Inside a robot's hollow arm a cable bundle must be held still, so that the lengths on either side can twist without pulling at each other.

The bundle lies in a rubber sleeve 30 mm across and 30 long. Two cable ties, 4.8 wide and 16 apart, draw the sleeve shut and must also hold it to this part.
- Floor of the arm: flat, with two M5 threads 24 apart on a line parallel to the bundle.
- Sleeve axis: horizontal, 30 above the floor, 29 to one side of the line of threads.
- Pull from the bundle: allow 100 N in any direction.
- The screws are driven from above, through the arm's top opening.
- Dry, enclosed. One per robot, 300 robots a year.

A single bend solves it: a foot on the floor and an upright that touches the side of the sleeve. I cut it from 3 mm DC01 by laser, fold it once and zinc plate it.

Sideways, 100 N at 30 mm height bends the root with 3,000 N mm. A strip 36 wide and 3 thick has 36 × 3² / 6 = 54 mm³, so the stress is 56 MPa, which mild sheet bears easily. The worst pull slants up and toward the foot, and bends the foot at its screws: the lever is √(29² + 30²) = 41.7 mm, and the moment 4,170 N mm. Less two holes of 5.5, the strip has 25 × 3² / 6 = 37.5 mm³ there, so the stress is 111 MPa. DC01 yields at 140 MPa or more, so it holds, with a quarter in hand.

The upright stands 14 mm from the screw line, which puts the sleeve's axis at 14 + 15 = 29. It is 48 high. Four slots, 16 apart along the bundle and 20 apart in height, let each tie pass behind a 16 mm bridge and round the sleeve. The slots are 6 mm wide for a 4.8 mm tie. The foot runs away from the bundle, so a key reaches both screws. The free corners are rounded to 4 mm.

The model, in build123d:

```python
"""Harness saddle. z = 0 is the arm's floor and x = 0 the upright's face at the sleeve.

The line of threads lies at x = 14; the sleeve's axis runs along y, at x = -15.
"""

from build123d import *

CLEAR = {3: 3.4, 4: 4.5, 5: 5.5, 6: 6.6, 8: 9, 10: 11, 16: 18}  # ISO 273, medium; M16 has 0.5 more
TIE_PITCH = 16
TIE_BRIDGE = 16
TIE_SLOT = (4, 6)
HOLD_SHEET, HOLD_W, HOLD_TOE, HOLD_ROUND, HOLD_SCREW_X, HOLD_SCREW_Y = 3, 36, 8, 4, 14, (-12, 12)
SADDLE_H = 30
CUT = Mode.SUBTRACT


def outline(points, plane=Plane.XY):
    """A closed sketch through (u, v) or (u, v, corner radius)."""
    with BuildSketch(plane) as sketch:
        Polygon(*[p[:2] for p in points], align=None)
        for u, v, radius in (p for p in points if len(p) > 2):
            fillet(sketch.vertices().sort_by_distance((u, v, 0))[0], radius)
    return sketch.sketch


def disc(d, z0, z1, at=((0, 0),), mode=Mode.ADD, on=Plane.XY):
    with Locations(*[on.location * Pos(x, y, (z0 + z1) / 2) for x, y in at]):
        Cylinder(d / 2, abs(z1 - z0), mode=mode)


def hole(d, z0, z1, at=((0, 0),), on=Plane.XY):
    disc(d, z0, z1, at, CUT, on)


def bent(middle, thickness, plane):
    """The section of a sheet whose middle runs through these points; its inside radius is one thickness."""
    points = [Vector(p) for p in middle]
    ways = [(b - a).normalized() for a, b in zip(points, points[1:])]
    sides = [[], []]
    for p, before, after in zip(points, [ways[0], *ways], [*ways, ways[-1]]):
        left = Vector(0, 0, 1).cross(before + after) * (thickness / 2 / (1 + before.dot(after)))
        turn = before.cross(after).Z
        for side, sign in zip(sides, (1, -1)):
            corner = p + left * sign
            side.append((corner.X, corner.Y) if abs(turn) < 1e-6 else (corner.X, corner.Y, thickness * (1 if turn * sign > 0 else 2)))
    return outline(sides[0] + sides[1][::-1], plane)


def tie_slots(height, turn):
    """Across the upright and up it; the bundle runs up it, or is turned from that way."""
    with BuildSketch() as slots:
        with Locations(Location((0, height, 0), turn)), GridLocations(TIE_BRIDGE + TIE_SLOT[0], TIE_PITCH, 2, 2):
            Rectangle(*TIE_SLOT)
    return slots.sketch


height = SADDLE_H
turn = 90
screw_x = HOLD_SCREW_X

t, half, top = HOLD_SHEET, HOLD_W / 2, height + HOLD_W / 2
with BuildPart() as bracket:
    extrude(bent([(screw_x + HOLD_TOE, t / 2), (t / 2, t / 2), (t / 2, top)], t, Plane.XZ.offset(-half)), HOLD_W, dir=(0, -1, 0))
    fillet(bracket.edges().filter_by(Axis.X).group_by(Axis.Z)[-1] + bracket.edges().filter_by(Axis.Z).group_by(Axis.X)[-1], HOLD_ROUND)
    extrude(Plane.YZ * tie_slots(height, turn), t, dir=(1, 0, 0), mode=CUT)
    hole(CLEAR[5], 0, t, [(screw_x, y) for y in HOLD_SCREW_Y])

result = bracket.part
```
